This is the whole front of a toy robot below its neck: chest with badge, waist and round base; 100,000 are needed a year. Measured from the centre line, the paper and the rear half's seam plane, it shares these neighbours with that half: a neck with a 12.4 x 10.6 mm spigot and a 15 x 13.2 mm flange, entering at height 55.4; arm pivots of 5 mm at (±22.9, 50.1), rising 14° outward, each with a 6.8 mm flange and behind it a 4 x 1 mm O-ring that must be squeezed for friction; and a floor disc of 24.5 mm radius, its rim at height 4.6 to 5.8, with a notch 2.2 mm wide and 1.1 mm deep at front and rear for a key that stops it turning. A keypad of 32 x 18.8 mm with 1.8 mm pegs at x = ±14 sits at height 33.8, 2 mm thread-forming screws come from behind at (±11.6, 50.5), where the rear half's screw wells reach 5 mm past the seam, and at (±16.2, 17.8), where they end at it, and a child may press 30 N down through the neck.

The neck and the arm pivots lie in the seam plane, so their openings can each be half a hole and the part can draw straight forward from a two-plate mould. I choose ABS with a 1.3 mm wall, tough enough for a toy.

- The shoulder collar guides the pivot in a 5.2 mm bore. A saddle behind it has a 5.6 mm bore, which leaves the 1 mm O-ring cord 0.8 mm, a 20 % squeeze. The saddle flares at the seam so that closing does not nip the ring.
- The pads and saddles run on to the front wall, so the core draws.
- The floor's groove is half round and narrows away from the seam, so it draws too.
- Ribs in front of the neck's flange stop it turning.
- The keypad's recess is 2.2 mm deep, with its own 1.3 mm wall behind.
- Four tabs reach 1.5 mm into the rear half and align the torso's sides. Screw bosses are 4.2 mm with 1.6 mm pilots.

The part in build123d (millimetres):

```python
"""Body front, as it lies in its mould: the seam is z = 0 and z runs forward, x across, and y is the height above the paper."""

import functools
import math
from build123d import *

WALL, THIN = 1.3, 1.1
DRAFT, RIB_DRAFT = 1.0, 0.6
PLAY, LEAD_IN = 0.1, 0.3
BASE_R, RIM_Z, RIM_DRAFT, SKIRT_Z = 26, 3.4, 0.25, 9.7
DOME_R, DOME_ANGLE, CROWN_R, CROWN_ANGLE = 11.6, 60, 8.5, 87
HUB_Z, HUB_R, HUB_X, HUB_EDGE, STEP_R, STEP_X = 14, 5.5, 28.9, 1.6, 6.6, 26.8
LINE = ((27, 16.8), (13.3, 13.5), (11.2, 10.7))
PLATE = ((9.8, 12.2), (11.6, 14.7), (10.6, 17))
LINE_W, LINE_DEPTH = 0.55, 0.4
WAIST_W, WAIST_R, WAIST_FOOT = 38, 6, 17
WAIST_FRONT, WAIST_REAR = 12.2, 13
TORSO = ((22.4, 22.4), (28.8, 27.5), (20.1, 55.4))
TORSO_HALF, TORSO_CORNER, TORSO_EDGE = 14, 3.2, 2
FRONT_DRAFT, REAR_DRAFT = 1.5, 3
CHEST_TUCK, CHEST_BLEND = 9, 6  # below the crease the chest slopes inward
TORSO_TOP = TORSO[2][1]
BADGE_AT, BADGE_D, BADGE_H = (15.2, 48.4), 7.4, 1.2
DUMBBELL_D, DUMBBELL_PITCH, DUMBBELL_BAR, DUMBBELL_DEPTH = 1.8, 3.5, 0.8, 0.6
TAB_HEIGHTS, TAB_W, TAB_NOSE = (32, 42), 2, 1.5
PANEL_Z = 33.8
PANEL_W = 32
PANEL_H = 18.8
RECESS = 2.2
PEG_X = 14
PEG_D = 1.8
SHOULDER_X, SHOULDER_Z, SHOULDER_RISE = 22.9, 50.1, 14
COLLAR_D, COLLAR_LONG, COLLAR_CONE, COLLAR_EDGE = 8.6, 2.8, 15, 0.4
PIVOT_D = 5
PIVOT_FLANGE_D = 6.8
JOURNAL_D = 5.4
PIVOT_PLAY = 0.2
SADDLE_T, SADDLE_HALF, SADDLE_FLARE = 2, 4.3, 0.5
GROOVE_X = -COLLAR_LONG - PLAY - THIN
SPIGOT = (12.4, 10.6)
NECK_FLANGE = (15, 13.2)
NECK_SEAT = 1.9
NECK_KEY_X = 6  # ribs that keep the square flanges from turning
PILOT_D = 1.6
BOSS_D = 4.2
TOP_SCREW, TOP_REACH = (11.6, 50.5), 5
BASE_SCREW, BASE_PILOT = (16.2, 17.8), 11
FLOOR_T, LEDGE, FLOOR_KEY_W = 1.2, 1.2, 2
FLOOR_TOP = RIM_Z + FLOOR_T
LIP_R = BASE_R - WALL - LEDGE
SIDES = (1, -1)


def tan(angle):
    return math.tan(math.radians(angle))


def polar(radius, angle):
    return Vector(radius, 0).rotate(Axis.Z, angle)


def both_sides(points):
    """A symmetric outline from its right half."""
    return [*points, *[(-x, y) for x, y in reversed(points)]]


def pair(x, y):
    return [(x, y), (-x, y)]


def oblong(x0, x1, y0, y1, radius=0):
    with BuildSketch() as outline:
        with Locations(((x0 + x1) / 2, (y0 + y1) / 2)):
            Rectangle(abs(x1 - x0), abs(y1 - y0))
        if radius:
            fillet(outline.vertices(), radius)
    return outline.sketch


def centred(width, height, at=(0, 0), radius=0):
    return oblong(at[0] - width / 2, at[0] + width / 2, at[1] - height / 2, at[1] + height / 2, radius)


def stub(outline, root, tip, angle=RIB_DRAFT):
    """A rib, pad or pocket that has this outline at z = root and narrows by its draft toward z = tip."""
    with BuildPart() as rib:
        extrude(outline, abs(tip - root), dir=(0, 0, 1))
        if angle:
            draft([f for f in rib.faces() if abs(f.normal_at().Z) < 0.5], Plane.XY, angle)
    return (rib.part if tip > root else rib.part.mirror(Plane.XY)).moved(Pos(0, 0, root))


def post(at, d, tip, root, angle=RIB_DRAFT):
    """A boss or core pin of diameter d at z = tip, which widens by its draft toward z = root."""
    way, long = Plane((*at, tip), z_dir=(0, 0, root - tip)), abs(root - tip)
    return Solid.make_cone(d / 2, d / 2 + long * tan(angle), long, way) if angle else Solid.make_cylinder(d / 2, long, way)


def turned(points, axis=Axis.Z, plane=Plane.XZ):
    with BuildPart() as body:
        with BuildSketch(plane):
            Polygon(*points, align=None)
        revolve(axis=axis)
    return body.part


def shoulder_plane(side):
    """In a shell: x along the shoulder's axis, outward from the collar's face."""
    return Plane((side * SHOULDER_X, SHOULDER_Z, 0), x_dir=polar(1, 90 - side * (90 - SHOULDER_RISE)), z_dir=(0, 0, 1))


def dome(inset, foot):
    """The base, so far inside its skin; foot is the profile from the skirt down to the axis."""
    knee = Vector(BASE_R - DOME_R, SKIRT_Z)
    with BuildPart() as base:
        with BuildSketch():
            with BuildLine():
                flank = CenterArc(knee, DOME_R - inset, 0, DOME_ANGLE)
                crown = CenterArc(knee + polar(DOME_R - CROWN_R, DOME_ANGLE), CROWN_R - inset, DOME_ANGLE, CROWN_ANGLE - DOME_ANGLE)
                top = crown @ 1
                Polyline(top, (0, top.Y + top.X * tan(90 - CROWN_ANGLE)), *reversed(foot), flank @ 0)
            make_face()
        revolve(axis=Axis.Y, revolution_arc=180)
        mirror(about=Plane.XY, mode=Mode.REPLACE)
    return base.part


def plain_dome(inset):
    return dome(inset, [(BASE_R - inset, RIM_Z + RIM_DRAFT), (LIP_R, RIM_Z), (0, RIM_Z)])


def tub(outline, depth, angle, edge, inset, tuck=0):
    """Half of a drafted box with a rounded edge, so far inside its skin; tuck slopes its face below the torso's crease."""
    with BuildPart() as box:
        add(stub(offset(outline, -inset, mode=Mode.PRIVATE) if inset else outline, 0, depth - inset, angle))
        if tuck:
            split(bisect_by=Plane((0, TORSO[1][1], depth), z_dir=(0, -tan(tuck), 1)).offset(-inset), keep=Keep.BOTTOM)
            fillet(box.edges().filter_by(Axis.X).group_by(Axis.Z)[-1].sort_by(Axis.Y)[0], CHEST_BLEND - inset)
        rims = [e for face in box.faces() if face.normal_at().Z > 0.9 for e in face.edges()]
        fillet([e for e in rims if rims.count(e) == 1], edge - inset)
    return box.part


def hub(inset):
    """The dummy wheel hub on the base's right side."""
    root, step, face = WAIST_W / 2 - 3, STEP_X - inset, HUB_X - inset
    with BuildPart() as cap:
        with BuildSketch(Plane((0, HUB_Z, 0))) as profile:
            Polygon((root, 0), (root, STEP_R - inset), (step, STEP_R - inset), (step + 0.1, HUB_R - inset), (face, HUB_R - inset), (face + 0.2, 0), align=None)
            fillet(profile.vertices().sort_by(Axis.X)[-2], HUB_EDGE - inset)
        revolve(axis=Axis((0, HUB_Z, 0), (1, 0, 0)), revolution_arc=180)
    return cap.part


@functools.cache
def body_form(front, inset, base=None):
    """Torso, waist and base of one body half as one solid, so far inside the skin."""
    with BuildSketch() as outline:
        Polygon(*both_sides(TORSO), align=None)
        fillet(outline.vertices(), TORSO_CORNER)
    waist = WAIST_FRONT if front else WAIST_REAR
    with BuildPart() as form:
        add(base or plain_dome(inset))
        add(tub(outline.sketch, TORSO_HALF, FRONT_DRAFT if front else REAR_DRAFT, TORSO_EDGE, inset, CHEST_TUCK if front else 0))
        with BuildSketch(Plane.XZ.offset(-WAIST_FOOT + inset)):
            Polygon(*both_sides([(WAIST_W / 2 - inset, 0), (WAIST_W / 2 - inset - waist * tan(DRAFT), waist - inset)]), align=None)
            fillet(vertices().group_by(Axis.Y)[-1], WAIST_R - inset)
        extrude(amount=TORSO[1][1] - WAIST_FOOT, dir=(0, 1, 0))
        add([hub(inset), hub(inset).mirror(Plane.YZ)])
    return form.part


@functools.cache
def body_room(front):
    """The room in a body half: open below, with the groove that takes the floor."""
    r, lip, slope = BASE_R - WALL, LIP_R, 0.05
    low, high = FLOOR_TOP - 2 * PLAY, FLOOR_TOP + FLOOR_T
    groove = [(r, high + THIN + slope), (lip, high + THIN), (lip, high + slope), (r, high), (r, low), (lip, low - slope), (lip, 0), (0, 0)]
    return body_form(front, WALL, dome(WALL, groove))


def panel_lines(front):
    """The groove round the base and, in front, the sunk plate."""
    path = both_sides(LINE) if front else pair(*LINE[0])
    with BuildPart() as lines:
        with BuildSketch():
            with BuildLine():
                Polyline(*path)
                offset(amount=LINE_W / 2, kind=Kind.INTERSECTION)
            make_face()
            if front:
                Polygon(*both_sides(PLATE), align=None)
        extrude(amount=BASE_R + 1, dir=(0, 0, 1))
        add(plain_dome(LINE_DEPTH), mode=Mode.SUBTRACT)
    return lines.part


def round_seat(plane, d, start, end):
    """The half above the seam of a round hole along the plane's x."""
    with BuildPart() as seat:
        with BuildSketch(plane):
            Polygon((start, 0), (end, 0), (end, d / 2), (start, d / 2), align=None)
        revolve(axis=Axis(plane.origin, plane.x_dir), revolution_arc=180)
    return seat.part


def collar(plane):
    """Half of a shoulder's collar: a flat cone with a soft edge."""
    root, r = 1 - COLLAR_LONG, COLLAR_D / 2
    with BuildPart() as boss:
        with BuildSketch(plane) as profile:
            Polygon((root, 0), (PLAY / 2, 0), (-1.5 * PLAY, r), (root, r - root * tan(COLLAR_CONE)), align=None)
            fillet(profile.vertices().sort_by(Axis.X)[-2], COLLAR_EDGE)
        revolve(axis=Axis(plane.origin, plane.x_dir), revolution_arc=180)
    return boss.part


def oval_seat(x, size, y0, y1):
    """The half above the seam of an oval boss or hole that stands upright."""
    with BuildPart() as seat:
        with BuildSketch(Plane.XZ.offset(-y0)):
            with Locations((x, 0)):
                SlotOverall(*size)
        extrude(amount=y1 - y0, dir=(0, 1, 0))
        split(bisect_by=Plane.XY)
    return seat.part


def saddle_bore(plane):
    """It flares at the seam, so that the closing halves don't nip the friction ring."""
    r, back = (JOURNAL_D + PIVOT_PLAY) / 2, GROOVE_X - SADDLE_T - 2 * LEAD_IN
    with BuildPart() as bore:
        add(round_seat(plane, 2 * r, back, GROOVE_X + PLAY))
        with BuildSketch(Plane(plane.origin, x_dir=plane.y_dir, z_dir=plane.x_dir).offset(back)):
            Polygon(*both_sides([(r + SADDLE_FLARE, 0), (r - SADDLE_FLARE, 3 * SADDLE_FLARE)]), align=None)
        extrude(amount=GROOVE_X + PLAY - back, dir=plane.x_dir)
    return bore.part


def body_notches():
    """The halves of the neck's hole and of the shoulders' two bearings."""
    neck = oval_seat(0, [s + 2 * PLAY for s in SPIGOT], TORSO_TOP - NECK_SEAT - 1, TORSO_TOP + 1)
    return [neck, *[bore for s in SIDES for bore in (round_seat(shoulder_plane(s), PIVOT_D + PIVOT_PLAY, -COLLAR_LONG - 0.5, 1), saddle_bore(shoulder_plane(s)))]]


@functools.cache
def body_skin(front):
    with BuildPart() as skin:
        add(body_form(front, 0, plain_dome(0) - panel_lines(front)))
        add([collar(shoulder_plane(s)) for s in SIDES])
    return skin.part


def neck_keys(x, skin, inward, depth):
    """Two ribs that end just short of the neck's flange."""
    heights = (skin + inward * WALL, skin + inward * (NECK_SEAT + WALL))
    return [stub(oblong(at - WALL / 2, at + WALL / 2, *heights), depth, NECK_FLANGE[1] / 2 + PLAY) for at in (x - NECK_KEY_X, x + NECK_KEY_X)]


def body_seats():
    """Level pads for the flanges of the neck and the arms, and the arms' saddles; they run on to the end wall, so that the core draws."""
    neck = stub(oblong(-NECK_FLANGE[0] / 2, NECK_FLANGE[0] / 2, TORSO_TOP - NECK_SEAT, TORSO_TOP), 0, TORSO_HALF, -RIB_DRAFT)
    pad = stub(oblong(-COLLAR_LONG, 0, -PIVOT_FLANGE_D / 2, PIVOT_FLANGE_D / 2), 0, TORSO_HALF, -RIB_DRAFT)
    saddle = stub(oblong(GROOVE_X - PLAY - SADDLE_T, GROOVE_X - PLAY, -SADDLE_HALF, 2 * SADDLE_HALF), 0, TORSO_HALF, -RIB_DRAFT)
    right = [rib.moved(shoulder_plane(1).location) for rib in (pad, saddle)]
    return [neck, *neck_keys(0, TORSO_TOP, -1, TORSO_HALF), *right, *[rib.mirror(Plane.YZ) for rib in right]]


def locating_tab(wall, depth):
    """A rib on the wall whose inner face runs along y of that plane; its nose reaches inside the other half."""
    with BuildPart() as tab:
        add(stub(oblong(-TAB_W, WALL, -THIN / 2 - 0.1, THIN / 2 + 0.1), depth, 0).moved(wall.location))
        add(stub(oblong(-TAB_W + 0.15, -PLAY - 0.05, -THIN / 2 + 0.05, THIN / 2 - 0.05), 0.1, -TAB_NOSE, 2).moved(wall.location))
    return tab.part


def button(at, d, face, height, edge):
    """A round boss with a soft edge on the face at that z."""
    with BuildPart() as boss:
        add(post(at, d - 2 * height * tan(3), face + height, face - THIN, 3))
        fillet(boss.faces().sort_by(Axis.Z)[-1].edges(), edge)
    return boss.part


def screw_boss(at, tip, root):
    return post(at, BOSS_D, tip, root)


def pilot(at, mouth, bottom):
    """The drafted hole of a thread-forming screw, with a lead-in."""
    r, deep = PILOT_D / 2, abs(bottom - mouth)
    hole = turned([(0, 0), (r + 0.25, 0), (r, 0.3), (r - deep * tan(RIB_DRAFT), deep), (0, deep)])
    return hole.moved(Location(Plane((*at, mouth), z_dir=(0, 0, bottom - mouth))))


def panel_recess(wall=0):
    outline = centred(PANEL_W + 2 * (PLAY + wall), PANEL_H + 2 * (PLAY + wall), (0, PANEL_Z), 0.5 + wall)
    return stub(outline, TORSO_HALF - RECESS - wall, TORSO_HALF + 1, -DRAFT)


def floor_key():
    return stub(oblong(-FLOOR_KEY_W / 2, FLOOR_KEY_W / 2, FLOOR_TOP - 0.5, FLOOR_TOP + FLOOR_T + 0.5), BASE_R - WALL / 2, LIP_R + 0.1, 2)


@functools.cache
def make_body_front():
    corner, top = Vector(TORSO[1]), Vector(TORSO[2])
    along = (top - corner).normalized()
    with BuildPart() as inside:
        add([panel_recess(WALL), *body_seats()])
        for at in pair(*TOP_SCREW):
            add(screw_boss(at, TOP_REACH, TORSO_HALF))
        for at in pair(*BASE_SCREW):
            add(screw_boss(at, 0, BASE_R))
        for height in TAB_HEIGHTS:
            outward = Vector(along.Y, -along.X)
            spot = corner + along * ((height - corner.Y) / along.Y) - outward * WALL
            tab = locating_tab(Plane(spot, x_dir=outward, z_dir=(0, 0, 1)), TORSO_HALF)
            add([tab, tab.mirror(Plane.YZ)])
        add(body_form(True, WALL / 2) + stub(centred(4 * BASE_R, 8 * BASE_R), 0, -TOP_REACH, 0), mode=Mode.INTERSECT)
    with BuildPart() as shell:
        add(body_skin(True))
        add(body_room(True), mode=Mode.SUBTRACT)
        add([inside.part, floor_key()])
        add(button(BADGE_AT, BADGE_D, TORSO_HALF, BADGE_H, 0.4))
        with BuildSketch(Plane((*BADGE_AT, TORSO_HALF + BADGE_H))):
            with GridLocations(DUMBBELL_PITCH, 0, 2, 1):
                Circle(DUMBBELL_D / 2)
            Rectangle(DUMBBELL_PITCH, DUMBBELL_BAR)
        extrude(amount=-DUMBBELL_DEPTH, mode=Mode.SUBTRACT)
        add([panel_recess(), *body_notches()], mode=Mode.SUBTRACT)
        add([post(at, PEG_D + 0.2, TORSO_HALF - RECESS - WALL - 1, TORSO_HALF, 0) for at in pair(PEG_X, PANEL_Z)], mode=Mode.SUBTRACT)
        add([pilot(at, TOP_REACH, TORSO_HALF - WALL - 0.2) for at in pair(*TOP_SCREW)], mode=Mode.SUBTRACT)
        add([pilot(at, 0, BASE_PILOT) for at in pair(*BASE_SCREW)], mode=Mode.SUBTRACT)
    return shell.part


result = make_body_front()
```
